A 42 kg battery rides in a vehicle's side cabinet, on a tray with a rubber mat, and two identical pieces hold it down. Design that piece. Sizes: y outward from the vehicle's middle, z from the ground.

- Wall behind the battery: face at y 353, M6 thread at z 240.4.
- Battery: front face at y 536; top at z 222.0 when it rests freely, to be pressed down 0.6 mm into the mat.
- Tray tongue in front: top at z 52, with an M6 thread in the sill below it at y 558. The same screw holds the tray.
- Along the battery there is 12 mm from a 30 mm wide piece to the nearest handle.
- Load: 200 N upward on each piece, in jolts.
- It must come off from the front with the battery in place.
- 60 a year, indoors.

Jolts are modest and both threads are given, so a strip of sheet over the battery is enough. It is 2 mm DC01, 30 mm wide, laser-cut, folded three times and zinc-plated.

The strip starts as an upright tab on the wall, crosses the battery's top, goes down its front and turns out into a foot on the tray's tongue. One M6 screw at each end holds it, and the foot's screw clamps the tray as well. With the screws of both straps out, straps and battery are free to the front.

The underside of the top run lies at z 224.0, 2 mm above the battery. At z 221.4 it would be low enough for the 0.6 mm asked for, but the strap can't squeeze the mat so far. Solid rubber of about 4 MPa, 4 mm thick under 680 × 180 mm, would take 4 × 0.6 / 4 × 680 × 180 = 73 kN; the foot would bend instead, and the wall's screw, which lies level, doesn't press down at all. So the top run bears on two pads of soft foam tape, 30 × 30 mm and 3 mm thick, one at the front edge of the battery's top and one at the back, which the battery squeezes to about 2 mm. They are stuck on after plating, and the model shows the strap without them. Tape all along would bow the thin run upward between its ends. At about 0.05 MPa the pads press with 2 × 30 × 30 × 0.05 = 90 N, within the 200 N reckoned with below; the mat then stays all but unsqueezed. So the battery is held without play, but the 0.6 mm is still missed, and the buyer must be asked before the strap is made whether that will do. The front leg stands 3 mm clear of the battery.

Half of the 200 N reaches the foot. Over 18 mm to the screw this bends the 30 × 2 mm section at 90 MPa. In the top run, 100 N on each pad, at most 19 mm from the leg or the tab, makes no more than 95 MPa; DC01 yields from about 140 MPa. The 7.5 mm holes give the M6 screws room for welding errors in wall and sill.

The part in CadQuery (millimetres):

```python
"""Battery strap."""

import cadquery as cq

FLOOR_Z = 40
WELL_Y, WALL_T = 345, 8
WALL_Y = WELL_Y + WALL_T
SHEET_T = 2
SILL_T = 10
SILL_Z = FLOOR_Z + SILL_T
BATTERY = (680, 180, 166)
BATTERY_Y = 446
MAT_T = 4
BATTERY_Z = SILL_Z + SHEET_T + MAT_T
PAD_T = 2  # two foam pads under the top run, 3 thick until the battery squeezes them; not drawn
WALL_SCREW_Z = 240.4
STRAP_W = 30
STRAP_TAB = 28
WIDE_M6 = 7.5


def folded(points, t, width):
    """A sheet t thick, folded square at an inside radius t; points (y, z) lie on its middle line."""
    path = cq.Wire.makePolygon([cq.Vector(0, y, z) for y, z in points]).fillet(1.5 * t)
    return cq.Workplane("XY", origin=(0, *points[0])).rect(width, t).sweep(path)


STRAP_FOOT_Y = BATTERY_Y + BATTERY[1] / 2 + 2 * SHEET_T + 1  # outer face of a strap's leg
STRAP_TOP_Z = BATTERY_Z + BATTERY[2] + PAD_T  # underside of the top run
STRAP_HOLE = STRAP_TAB - 11
STRAP_LINE = [(WALL_Y + SHEET_T / 2, WALL_SCREW_Z + STRAP_TAB - STRAP_HOLE), (WALL_Y + SHEET_T / 2, STRAP_TOP_Z + SHEET_T / 2),
              (STRAP_FOOT_Y - SHEET_T / 2, STRAP_TOP_Z + SHEET_T / 2),
              (STRAP_FOOT_Y - SHEET_T / 2, SILL_Z + 1.5 * SHEET_T), (STRAP_FOOT_Y + STRAP_TAB, SILL_Z + 1.5 * SHEET_T)]

wall_hole = (
    cq.Workplane("XZ", origin=(0, WALL_Y, WALL_SCREW_Z))
    .circle(WIDE_M6 / 2)
    .extrude(2 * SHEET_T, both=True)
)
foot_hole = (
    cq.Workplane("XY", origin=(0, STRAP_FOOT_Y + STRAP_HOLE, SILL_Z + SHEET_T))
    .circle(WIDE_M6 / 2)
    .extrude(2 * SHEET_T, both=True)
)

result = folded(STRAP_LINE, SHEET_T, STRAP_W).cut(wall_hole).cut(foot_hole)
```
